The little finger of a robot hand needs its rigid end piece, which carries a soft pad and a touch sensor. Datum: pivot axis Y at the origin, z toward the tip, palm toward −x.

- Fork of the inner phalanx: gap 10.66 mm at the pivot, floor at z = −6.2. The piece bends 77° toward the palm.
- Pivot: two bronze bushes, 5.0 mm seats, with 6.0 × 0.35 mm flanges that must leave running clearance to the fork.
- A link pulls on a 2 × 8 mm dowel at x = −3.24, z = 3.47; with the finger open its line passes 2.87 mm from the pivot. Its eye is 5.0 mm wide. No dowel end may show on the −y side.
- A coil spring 5.9 mm across and 4.6 mm long sits round the pivot.
- Sensor: 3.5 × 7 × 12 mm, centred near z = 27 under the pad. Its 2.5 mm flat lead must reach the pivot inside.
- Load: 49 N on the pad, pushing the finger open.
- Tip within 42 mm of the pivot.
- 2,000 a year; keep it light.

The load is 49 N × 27 mm = 1.3 N m. With the finger open the link has a lever of only 2.87 mm, so it pulls with about 460 N. A die casting in A380 carries that and forms the curved outside without machining.

The tongue is 10.3 mm wide, with a 5.2 mm slot for link and spring. The dowel is pressed through the wall on the +y side into a blind hole in the other, so nothing shows at −y. Short of its end chamfers it bears on 1.1 mm of each wall: 460 / (2 × 2 × 1.1) = 105 MPa, two thirds of yield. Shallow recesses take the bush flanges and leave 0.13 mm to the fork.

The pad's seat begins 10 mm from the pivot and slopes toward the palm side as it nears the tip at 38.2 mm. A groove and a 3 mm hole bring the sensor's lead from that seat into the slot. A pocket behind the pad saves mass. The back ends in a nail-shaped edge.

The model, in CadQuery:

```python
"""Little outer segment."""

import math
import cadquery as cq

DRAFT = 1.0
CRANK = (4.75, 133.0)
LINK_PIN_D = 2.0
CRANK_SEAT, CRANK_PIN_L = 1.99, 8.0  # the link's pin is pressed through one wall of the tongue into a blind hole in the other, so that its end shows on one side only
LITTLE_TIP = 38.2
TONGUE_HALF = 5.15
TONGUE_R = 5.0
SLOT_HALF = 2.6
SLOT_BACK = 5.0
SLOT_TOP = 7.2
PIVOT_BUSH = (4.03, 5.0, 2.1)
PIVOT_RECESS = (6.3, 0.3)
SENSOR = (3.5, 7.0, 12.0)  # thickness, width, length
LEAD_HOLE_X = 3.3
LEAD_HOLE_D = 3.0
FINGER_BASE = [(-6, -5.6, 9.1, 7.6, 4.0, 2.6), (3, -5.4, 9.2, 7.6, 4.0, 2.6), (10, -4.7, 9.2, 7.4, 2.6, 2.6)]
FINGER_END = [(-23, -4.4, 9.1, 7.2, 2.3, 2.6), (-18.5, -5.3, 8.6, 7.2, 2.2, 2.6), (-13.5, -7.2, 7.6, 7.2, 2.1, 2.6), (-7.5, -7.9, 6.0, 6.9, 2.1, 2.5), (-3.5, -6.8, 3.6, 5.7, 2.1, 2.3), (-1.1, -4.6, 1.2, 3.6, 2, 2), (-0.3, -3.1, 0.0, 2.0, 2, 2), (0, -1.9, -1.1, 0.5, 2, 2)]
FINGER_SHOULDER = [(-6.5, 8.6), (-2.7, 8.2), (2.8, 6.9), (6.7, 4.2), (9.2, 0.4)]
TAIL = [(4.9, -3.3), (6.4, -5.8), (7.2, -5.8), (8.3, -4.1), (9.5, 0.3), (18, 0.3)]
TAIL_CORNER = 1.0
LITTLE_PAD = 28.2
FINGER_SEAT = ((3.7, -21.0), (-1.6, 0.0))
SENSOR_AT = -11.5
PAD_HOLLOW = (7.0, 4.1, 2.5)  # cored behind a finger's pad: floor x, half width, and distance from the pad's start
NAIL_ROOT, NAIL_TIP, NAIL_CROWN, NAIL_R = (5.3, -13.8), (-0.1, -1.2), 2.0, 14.0
NAIL_BLEND, KNEE_R = ((2.0, -1.4), (3.7, -5.0)), 15.0  # the round shoulder from the nail's root up to the finger's back; the blend at the knee of a pad's seat


def polar(radius, angle):
    return radius * math.cos(math.radians(angle)), radius * math.sin(math.radians(angle))


def tan(angle):
    return math.tan(math.radians(angle))


def along(rows, at, keys):
    """The row at that place, on curves that pass through the given rows and never overshoot them."""
    rates = [[(v - u) / (t - s) for u, v in zip(a, b)] for a, b, s, t in zip(rows, rows[1:], keys, keys[1:])]
    slopes = [rates[0], *([2 * p * q / (p + q) if p * q > 0 else 0 for p, q in zip(a, b)] for a, b in zip(rates, rates[1:])), rates[-1]]
    k = max(min(sum(key <= at for key in keys) - 1, len(rows) - 2), 0)
    h = keys[k + 1] - keys[k]
    t = max(min((at - keys[k]) / h, 1), 0)
    return [(1 + 2 * t) * (1 - t) ** 2 * a + t * (1 - t) ** 2 * h * p + t * t * (3 - 2 * t) * b + t * t * (t - 1) * h * q for a, b, p, q in zip(rows[k], rows[k + 1], slopes[k], slopes[k + 1])]


def oval(angle, fullness):
    """A point of the unit superellipse: fullness 2 is a circle, 4 a square with round corners."""
    c, s = polar(1, angle)
    r = (abs(c) ** fullness + abs(s) ** fullness) ** (-1 / fullness)
    return r * c, r * s


def hoop(points):
    edge = cq.Edge.makeSpline([cq.Vector(*p) for p in points], periodic=True, parameters=list(range(len(points) + 1)))
    return cq.Wire.assembleEdges([edge])


def limb(rows, count):
    """A smooth solid along Z through a table of sections."""
    run = [0]
    for a, b in zip(rows, rows[1:]):
        run.append(run[-1] + math.hypot(b[0] - a[0], max(abs(v - u) for u, v in zip(a[1:4], b[1:4]))))
    sections = []
    for k in range(count):
        z, palm, back, half, *fullness = along(rows, run[-1] * k / (count - 1), run)
        ring = [oval(a, fullness[polar(1, a)[0] > 0]) for a in range(165, 525, 15)]
        sections.append(hoop([((palm + back) / 2 + u * (back - palm) / 2, v * half, z) for u, v in ring]))
    return cq.Workplane(obj=cq.Solid.makeLoft(sections))


def roofed(profile, half, toward):
    """A side profile drawn out both ways from the parting plane, leaning toward (x, z) for draft."""
    face = cq.Face.makeFromWires(profile.val())
    a, b = (
        cq.Solid.extrudeLinear(face, cq.Vector(toward[0] * tan(DRAFT) * half, side * half, toward[1] * tan(DRAFT) * half))
        for side in (1, -1)
    )
    return cq.Workplane(obj=a).union(cq.Workplane(obj=b))


def tail_corners(half, z, radius):
    """What is left in the two corners when the tongue's tail, or its notch in the fork, is rounded."""
    y = half - radius
    square = cq.Workplane("XY").box(11, radius + 0.25, radius + 0.25, centered=False).translate((5.0, y + 0.05, z - 0.3))
    rod = cq.Workplane("YZ", origin=(4, y, z + radius)).circle(radius + 0.05).extrude(13)
    return square.cut(rod).mirror("XZ", union=True)


def nail_cutter():
    """What is taken off the back of a fingertip to leave its nail."""
    root, end = (cq.Vector(x, 0, LITTLE_TIP + z) for x, z in (NAIL_ROOT, NAIL_TIP))
    up = (end - root).normalized()
    far, out = end + up * 1.5, cq.Vector(up.z, 0, -up.x)
    blend = [(root.x + x, root.z + z) for x, z in NAIL_BLEND]
    wedge = roofed(
        cq.Workplane("XZ")
        .moveTo(root.x, root.z)
        .threePointArc(*blend)
        .polyline([(root.x + 6, blend[-1][1]), (root.x + 6, far.z + 3), (far.x, far.z + 3), (far.x, far.z)], includeCurrent=True)
        .close(),
        10,
        (-1, -1),
    )
    centre = (root + end) * 0.5 + out * (NAIL_CROWN - NAIL_R)
    crown = cq.Workplane(cq.Plane(centre, out * -1, up)).sphere(NAIL_R)
    return wedge.cut(crown)


def outer_body():
    """An outer segment as the two halves of its die form it."""
    skin = limb(FINGER_BASE + [(LITTLE_TIP + z, *rest) for z, *rest in FINGER_END], round(LITTLE_TIP / 2) + 8)
    below = roofed(
        cq.Workplane("XZ")
        .moveTo(-12, 3)
        .lineTo(*polar(TONGUE_R + 0.3, 186))
        .threePointArc(polar(TONGUE_R, 250), polar(TONGUE_R, 318))
        .polyline([*TAIL, (18, -9), (-12, -9)], includeCurrent=True)
        .close(),
        12,
        (0, 1),
    )
    shoulders = (
        cq.Workplane("XZ", origin=(0, 12, 0))
        .moveTo(-12, FINGER_SHOULDER[0][1])
        .lineTo(*FINGER_SHOULDER[0])
        .spline(FINGER_SHOULDER[1:], includeCurrent=True)
        .polyline([(18, FINGER_SHOULDER[-1][1] - 4), (18, -9), (-12, -9)], includeCurrent=True)
        .close()
        .extrude(12 - TONGUE_HALF)
        .mirror("XZ", union=True)
    )
    recesses = (
        cq.Workplane("XZ", origin=(0, TONGUE_HALF + 1, 0))
        .circle(PIVOT_RECESS[0] / 2)
        .extrude(1 + PIVOT_RECESS[1])
        .mirror("XZ", union=True)
    )
    return (
        skin.cut(below)
        .cut(tail_corners(TONGUE_HALF, min(z for _, z in TAIL) + 0.1, TAIL_CORNER))
        .cut(shoulders)
        .cut(recesses)
        .cut(nail_cutter())
    )


pad_start = LITTLE_TIP - LITTLE_PAD
knee, end = (cq.Vector(x, 0, LITTLE_TIP + z) for x, z in FINGER_SEAT)
up = (end - knee).normalized()
out = cq.Vector(up.z, 0, -up.x)


def pad_room():
    """The space on the palm side of a pad's seat."""
    far, corner = end + up * 12, 1.8
    return (
        cq.Workplane("XZ", origin=(0, 16, 0))
        .moveTo(-30, pad_start - (30 + knee.x - corner) * tan(3 * DRAFT))
        .lineTo(knee.x - corner, pad_start)
        .threePointArc((knee.x - 0.3 * corner, pad_start + 0.3 * corner), (knee.x, pad_start + corner))
        .polyline([(knee.x, knee.z), (far.x, far.z), (-30, far.z)], includeCurrent=True)
        .close()
        .extrude(32)
        .edges(cq.selectors.NearestToPointSelector((knee.x, 0, knee.z)))
        .fillet(KNEE_R)
    )


def core(x, zs, half, radius, length, draft):
    """A rounded rectangle across the palm, drawn out toward the palm and widening by the draft."""
    profile = cq.Sketch().rect(zs[1] - zs[0], 2 * half).vertices().fillet(radius)
    return cq.Workplane("ZY", origin=(x, 0, (zs[0] + zs[1]) / 2)).placeSketch(profile).extrude(length, taper=-draft)


def link_slot():
    """The slot in the tongue, the groove for the sensor's lead and the hollow behind the pad, which one core forms."""
    slot = core(SLOT_BACK, (-9, SLOT_TOP), SLOT_HALF, 0.6, 35, 0.6)
    sensor = end + up * SENSOR_AT
    foot = sensor + out * 1.2 + up * (-SENSOR[2] / 2 + 2)
    head = sensor + out * -0.5 + up * (-SENSOR[2] / 2 + 2.6)
    groove = (
        cq.Workplane("XZ", origin=(0, 1.4, 0))
        .polyline([(knee.x - 1.5, pad_start + 0.3), (knee.x + 1.3, pad_start + 0.4), (knee.x + 1.3, knee.z), (foot.x, foot.z), (head.x, head.z)])
        .close()
        .extrude(2.8)
    )
    floor, half, low = PAD_HOLLOW
    hollow = core(floor, (pad_start + low, knee.z + 0.5), half, 1.5, floor + 1 - knee.x, 3 * DRAFT)
    return slot, groove, hollow


def outer_holes():
    """The seats of the bushes and of the link's pin, and the lead's way."""
    pivot = cq.Workplane("XZ", origin=(0, TONGUE_HALF + 0.5, 0)).circle(PIVOT_BUSH[1] / 2).extrude(2 * TONGUE_HALF + 1)

    x, z = polar(*CRANK)
    r, sink, depth = CRANK_SEAT / 2, (LINK_PIN_D + 0.3) / 2, TONGUE_HALF + CRANK_PIN_L / 2
    crank = (
        cq.Workplane("XY", origin=(x, TONGUE_HALF, z))
        .polyline([(0, 0.5), (sink + 0.5, 0.5), (r, r - sink), (r, -depth), (0, -depth - r * tan(31))])
        .close()
        .revolve(360, (0, 0, 0), (0, 1, 0))
    )

    # From the slot to the groove in the pad's seat
    r, low, high = LEAD_HOLE_D / 2, SLOT_TOP - 1, pad_start + 1.5
    lead = (
        cq.Workplane("XZ", origin=(LEAD_HOLE_X, 0, 0))
        .polyline([(0, low - 0.5), (r, low - 0.5), (r, high), (0, high + r * tan(31))])
        .close()
        .revolve(360, (0, 0, 0), (0, 1, 0))
    )
    return pivot, crank, lead


segment = outer_body()
for room in (pad_room(), *link_slot(), *outer_holes()):
    segment = segment.cut(room)

result = segment
```
